- Carries a servo motor's rotor and encoder and drives the customer's hub at up to 6,000 rpm.
- Datum: mounting face z = 0, output end towards -z.
- Hub: plain 14 k6, z = -31 to -1, against a shoulder.
- Bearings: 17 x 40 x 12 at z = 3 to 15, held by a 17 x 1 circlip on the output side; 12 x 32 x 10 at z = 122 to 132.
- Rotor core: z = 29.3 to 111.3, bore 20.1 mm, with a key 3.9 mm wide whose tip is 8.85 mm from the axis. It slides on from the rear.
- Two rings, 20 H7 bore and 5 mm thick, shrink on at the core's ends.
- Encoder: 1:10 cone, 10 mm across at z = 143, 10 mm long, M4 central screw. A 13 mm hole surrounds the shaft at z = 134 to 136.
- Loads: 400 N radial at z = -16, 11.5 Nm.
- 5,000 a year.

The highest stress is at the output shoulder's relief, 13.5 mm across. There 6 Nm of bending and 11.5 Nm of torsion combine to about 48 MPa, so plain C45 is ample.

It is turned from bar, then ground between 60 degree centres on the output end, journals, core seat and cone, so that all of them run true to one axis. Reliefs 1.5 mm wide at the ground shoulders let the wheel run out.

A 24 mm collar separates the front bearing from the rotor and stops both. The core seat is 20.04 mm: the rings get 0.04 mm of interference, while the core slides on. Behind the seat the shaft drops to 17 mm, then to the 12 mm journal, an 11 mm neck and the cone, so the core goes on from the rear. The keyway is 4 mm wide with its floor 8.7 mm from the axis. The 17 mm step lies below that floor, so the keyway is open to the rear for the core's key.

The model, in OpenSCAD:

```openscad
// Shaft.

$fn = 96;
eps = 0.01;

LEAD_IN = 0.4;
FRONT_L = 22.5;
// the stator's core runs at 400 Hz and takes thin low-loss sheet; its end bands and the rotor core take the coarser one
CORE_SHEET = 0.35;
SHEET = 0.5;
// in the stator's core and in each of its end bands; the rotor core is centred on the stator's
CORE_SHEETS = 236;
END_SHEETS = 13;
CORE_L = CORE_SHEETS * CORE_SHEET;
CORE_X = FRONT_L + END_SHEETS * SHEET;
FRONT_BEARING = [17, 40, 12];  // 6203: bore, outside, width
REAR_BEARING = [12, 32, 10];  // 6201
FRONT_BEARING_X = 3;
REAR_BEARING_X = 122;
KEEPER_X = FRONT_BEARING_X + FRONT_BEARING[2];
CLIP_GROOVE_D = 16.2;
CLIP_GROOVE_W = 1.1;
PITCH = 0.7;  // M4
ROW_SHEETS = 82;
ROW_L = ROW_SHEETS * SHEET;
ROTOR_X = CORE_X + CORE_L / 2 - ROW_L;
ROTOR_END = ROTOR_X + 2 * ROW_L;
RING_T = 5;
// the balance rings are shrunk on warm, and shut the core in
RING_BORE = 20;
PRESS = 0.04;
SEAT_D = RING_BORE + PRESS;
KEYWAY_W = 4;
KEYWAY_FLOOR = 8.7;  // from the axis
OUTPUT_D = 14;
OUTPUT_L = 30;
OUTPUT_X = -1;
SHAFT_START = OUTPUT_X - OUTPUT_L;
CENTRE_D = 5;  // 60 degree centres for grinding
COLLAR_D = 24;
REAR_COLLAR_D = 17;
NECK_D = 11;
// ground to a ring gauge, which stands within 0.1 along the axis
TAPER_D = 10;
TAPER_L = 10;
TAPER = 1 / 10;
TAPER_X = 143;
SHAFT_END = TAPER_X + TAPER_L;
SHAFT_TAP = 10;
// run-out for the grinding wheel
RELIEF_W = 1.5;
RELIEF_DEPTH = 0.25;

function lean(height, angle) = height * tan(angle);

// Depth of the full-diameter core hole under a blind thread.
function drill_depth(thread) = thread + 2 * PITCH;

// Diameter and end of each step, from the output end.
shaft_steps = [
    [OUTPUT_D, OUTPUT_X],
    [FRONT_BEARING[0], KEEPER_X],
    [COLLAR_D, ROTOR_X - RING_T],
    [SEAT_D, ROTOR_END + RING_T + 1],
    [REAR_COLLAR_D, REAR_BEARING_X],
    [REAR_BEARING[0], REAR_BEARING_X + REAR_BEARING[2] + 1],
    [NECK_D, TAPER_X],
    [TAPER_D, SHAFT_END]
];

// Diameter and start of the run-out at each ground shoulder.
shaft_reliefs = [
    [OUTPUT_D - 2 * RELIEF_DEPTH, OUTPUT_X - RELIEF_W],
    [FRONT_BEARING[0] - 2 * RELIEF_DEPTH, KEEPER_X - RELIEF_W],
    [RING_BORE - 2 * RELIEF_DEPTH, ROTOR_X - RING_T],
    [REAR_BEARING[0] - 2 * RELIEF_DEPTH, REAR_BEARING_X]
];

// The corners (radius, z) where a step of radius a meets the next, of radius b.
function shoulder(a, b, z) =
    b > a ? [[a, z], [b - LEAD_IN, z], [b, z + LEAD_IN]]
    : a - b > 2 * LEAD_IN ? [[a, z - LEAD_IN], [a - LEAD_IN, z], [b, z]]
    : [[a, z - 2 * (a - b)], [b, z]];

// The outside as (radius, z), with a chamfer on each step.
module shaft_profile() {
    tip = (TAPER_D - TAPER * TAPER_L) / 2;
    polygon([
        [0, SHAFT_END],
        [0, SHAFT_START],
        [OUTPUT_D / 2 - LEAD_IN, SHAFT_START],
        [OUTPUT_D / 2, SHAFT_START + LEAD_IN],
        for (i = [0 : len(shaft_steps) - 2])
            each shoulder(shaft_steps[i][0] / 2, shaft_steps[i + 1][0] / 2, shaft_steps[i][1]),
        [tip + TAPER * LEAD_IN / 2, SHAFT_END - LEAD_IN],
        [tip - LEAD_IN, SHAFT_END]
    ]);
}

// Half section of a groove with its floor at diameter d, from z up.
module groove(d, z, w) {
    translate([d / 2, z]) square([COLLAR_D, w]);
}

// Half section of a blind tapped hole down from z = 0: the thread, the core hole and the drill's point.
module tapped(size, thread) {
    core = (size - PITCH) / 2;
    deep = drill_depth(thread);
    point = deep + lean(core, 20);
    polygon([
        [-eps, eps], [-eps, -point], [0, -point], [core, -deep],
        [core, -thread], [size / 2, -thread], [size / 2, eps]
    ]);
}

// Half section of a grinding centre down from z = 0.
module centre() {
    deep = lean(CENTRE_D / 2, 60);
    polygon([[-eps, eps], [-eps, -deep], [0, -deep], [CENTRE_D / 2, 0], [CENTRE_D / 2, eps]]);
}

// Open to the rear, for the keys of the sheets.
module keyway() {
    translate([KEYWAY_FLOOR, 0, 0])
        rotate([90, 0, 90])
            linear_extrude(COLLAR_D / 2 - KEYWAY_FLOOR)
                hull()
                    for (z = [ROTOR_X, REAR_BEARING_X])
                        translate([0, z]) circle(d = KEYWAY_W);
}

difference() {
    rotate_extrude()
        difference() {
            shaft_profile();
            for (r = shaft_reliefs) groove(r[0], r[1], RELIEF_W);
            groove(CLIP_GROOVE_D, FRONT_BEARING_X - CLIP_GROOVE_W, CLIP_GROOVE_W);
            translate([0, SHAFT_END]) {
                tapped(4, SHAFT_TAP);
                centre();
            }
            translate([0, SHAFT_START]) mirror([0, 1]) centre();
        }
    keyway();
}
```
